- Gives a plain round rod a shoulder, for a ball bearing to be clamped against by an M10 nut.
- Rod: bright bar Ø10, bent, hardened steel, with no step of its own.
- Two bearing sizes, both with a Ø10 bore: the inner rings are Ø15.1 and Ø13.8 outside. Nothing may press beyond them.
- From the ring's face, 4 mm of rod are straight; then a bend of 15 mm radius begins.
- Carries the nut's clamp, and 500 N when the wheel hits a kerb.
- Sits outdoors near wet turf.
- Two on each of two casters: 6,000 a year.

Turning a shoulder would need a thicker rod, and a bent rod is awkward to turn. A separate ring, swaged on, avoids both.

It fills the straight 4 mm exactly, so the start of the bend backs it and the swaged grip doesn't carry the load alone. The Ø10.05 bore slides over the bar before swaging. The outside is Ø14 with its edges broken by 0.3 mm, so the face is Ø13.4 and stays on the smaller inner ring. 500 N on its 62 mm² is 8 MPa. The nut's clamp weighs more: a usual M10 torque of 45 N m gives about 22 kN, or 360 MPa, and 304 yields at about 205. So the nut is tightened by only 4 N m beyond its running drag. That clamps with about 2 kN, and with the kerb's 500 N makes 40 MPa. The grip and the bend must hold these 2.5 kN too, which no sum here shows: a collar swaged onto a sample rod has to bear them without shifting before the series is made.

The ring is turned from 304 stainless. It stays ductile when it is squeezed, where free-cutting 303 may crack.

CAD program (build123d, mm):

```python
"""Caster collar."""

from build123d import *

LEG_D = 10


def turned(*profile):
    """A solid of revolution about z from (radius, z) corners."""
    with BuildPart() as solid:
        with BuildSketch(Plane.XZ):
            Polygon(*profile, align=None)
        revolve(axis=Axis.Z)
    return solid.part


def sleeve(bore, outside, z0, z1, edge=0.0):
    """A ring along z, its outer edges broken by edge."""
    r = outside / 2
    skin = [(r - edge, z0), (r, z0 + edge), (r, z1 - edge), (r - edge, z1)] if edge else [(r, z0), (r, z1)]
    return turned((bore / 2, z0), *skin, (bore / 2, z1))


COLLAR = (LEG_D + 0.05, 14, 4)  # bore, outside, length; it is swaged onto the leg where the bend begins, which backs it

with BuildPart() as collar:
    add(sleeve(*COLLAR[:2], 0, COLLAR[2], 0.3))

result = collar.part
```
